A winch has two rope drums on one 30 mm shaft. Four upright plates carry it, one on each side of each drum, and should all be the same part. Datum: the shaft's axis and the plate's outer face.

- The plate stands on two tubes, tops 130 mm below the axis, centres 170 mm fore and aft. M10 threads lie 25 and 62 mm from the outer face.
- Bearings or spacers: four M10 on an 83 mm square. Each spacer has a spigot, 49.7 mm in diameter and 4 mm long, that enters the plate around the shaft. Brake: four M8 on a 124 mm square.
- Tie bars: M12 at 175 mm radius, at -25°, 90° and 205°. Rope keeper: M8 at the same radius, at 15° and 150°, or mirrored.
- Below the shaft, turning drum parts dip to the tubes' level, as near as 70 mm to the outer face.
- A limit switch's 12 mm shaft passes through one of the inner plates, 130 mm forward of the drum shaft and 23 mm below it.
- Brake torque 250 N m.
- 48 a year.

One plate can serve all four places if it is symmetrical about the vertical. So the keeper's M8 holes become a ring of 26, every 7.5°, which suits either hand and lets the keeper be moved round.

I cut 6 mm S235 by laser, with a round top of 195 mm radius and three windows to save weight, and fold the foot from the same sheet. The limit switch's shaft passes through a side window, 10 mm clear of its edge. The foot is 78 mm wide at its ends to take two bolts each. Between them it narrows to 34 mm, clear of the drum.

The brake pushes 250 / 0.34 = 735 N up or down at each end. At 22 mm from the plate that bends a 60 mm length of foot to 45 MPa. Foot holes are drilled after folding, so the bend's error doesn't reach them.

CAD program (CadQuery, mm):

```python
"""Winch plate."""

import math
import cadquery as cq

SIDES = (-1, 1)
CLEAR = {3: 3.4, 4: 4.5, 6: 6.6, 8: 9, 10: 11, 12: 13, 16: 17.5}  # clearance holes of metric coarse threads


def polar(r, angle):
    return r * math.cos(math.radians(angle)), r * math.sin(math.radians(angle))


def square(side):
    return [(u * side / 2, v * side / 2) for u in SIDES for v in SIDES]


TUBE = (50, 100, 3, 6)
TUBE_H = TUBE[1]
DRUM_Z = 230
PLATE_R = 195
PLATE_T = 6
PLATE_BEND = 8
FOOT_W, FOOT_WAIST, FOOT_L, FOOT_BOLTS, FOOT_Y = 78, 34, 60, (25, 62), 170
RING_R, RING_STEP, RING_ENDS = 175, 7.5, (-7.5, 187.5)
TIE_ANGLES = (-25, 90, 205)
WINDOW = (98, 50, 128, 76)  # inner edge and its half width, outer corner and its half width
SHAFT_CLEAR, BEARING_BOLTS, BRAKE_BOLTS = 50, 83, 124
FOOT_HOLES = [(s * FOOT_Y, z) for s in SIDES for z in FOOT_BOLTS]


def bent_foot(bottom, thick, radius, leg):
    """A right-angle bend and its leg: it leaves the upright plate at bottom and turns up z."""
    outer = radius + thick
    s = math.sqrt(0.5)
    return (
        cq.Workplane("YZ")
        .moveTo(bottom, 0)
        .threePointArc((bottom - outer * s, outer - outer * s), (bottom - outer, outer))
        .lineTo(bottom - outer, leg)
        .lineTo(bottom - radius, leg)
        .lineTo(bottom - radius, outer)
        .threePointArc((bottom - radius * s, outer - radius * s), (bottom, thick))
        .close()
        .extrude(PLATE_R, both=True)
    )


def winch_plate(bottom):
    """The upright part of a side plate, from its round top about the drum's axis down to bottom."""
    near, narrow, far, wide = WINDOW
    window = (
        cq.Workplane("XY")
        .moveTo(far, wide)
        .lineTo(near, narrow)
        .lineTo(near, -narrow)
        .lineTo(far, -wide)
        .threePointArc((math.hypot(far, wide), 0), (far, wide))
        .close()
        .extrude(PLATE_T)
        .edges("|Z")
        .fillet(6)
    )
    ring = [RING_ENDS[0] + k * RING_STEP for k in range(round((RING_ENDS[1] - RING_ENDS[0]) / RING_STEP) + 1)]
    plate = (
        cq.Workplane("XY")
        .moveTo(PLATE_R, 0)
        .lineTo(PLATE_R, bottom)
        .lineTo(-PLATE_R, bottom)
        .lineTo(-PLATE_R, 0)
        .threePointArc((0, PLATE_R), (PLATE_R, 0))
        .close()
        .extrude(PLATE_T)
    )
    plate = plate.cut(cq.Workplane("XY").circle(SHAFT_CLEAR / 2).extrude(PLATE_T))
    for angle in (0, 90, 180):
        plate = plate.cut(window.rotate((0, 0, 0), (0, 0, 1), angle))
    for spots, m in (
        (square(BEARING_BOLTS), 10),
        (square(BRAKE_BOLTS), 8),
        ([polar(RING_R, a) for a in TIE_ANGLES], 12),
        ([polar(RING_R, a) for a in ring if a not in TIE_ANGLES], 8),
    ):
        plate = plate.cut(cq.Workplane("XY").pushPoints(spots).circle(CLEAR[m] / 2).extrude(PLATE_T))
    return plate


under = TUBE_H - DRUM_Z
bottom = under + PLATE_T + PLATE_BEND

# room for the turning drum parts
waist = (
    cq.Workplane("XY")
    .box(2 * (PLATE_R - FOOT_L), 4 * PLATE_T, FOOT_W, centered=(True, True, False))
    .translate((0, under, FOOT_WAIST))
)
foot_holes = (
    cq.Workplane("XZ", origin=(0, under, 0))
    .pushPoints(FOOT_HOLES)
    .circle(CLEAR[10] / 2)
    .extrude(-PLATE_T)
)

result = (
    winch_plate(bottom)
    .union(bent_foot(bottom, PLATE_T, PLATE_BEND, FOOT_W))
    .cut(waist)
    .cut(foot_holes)
)
```
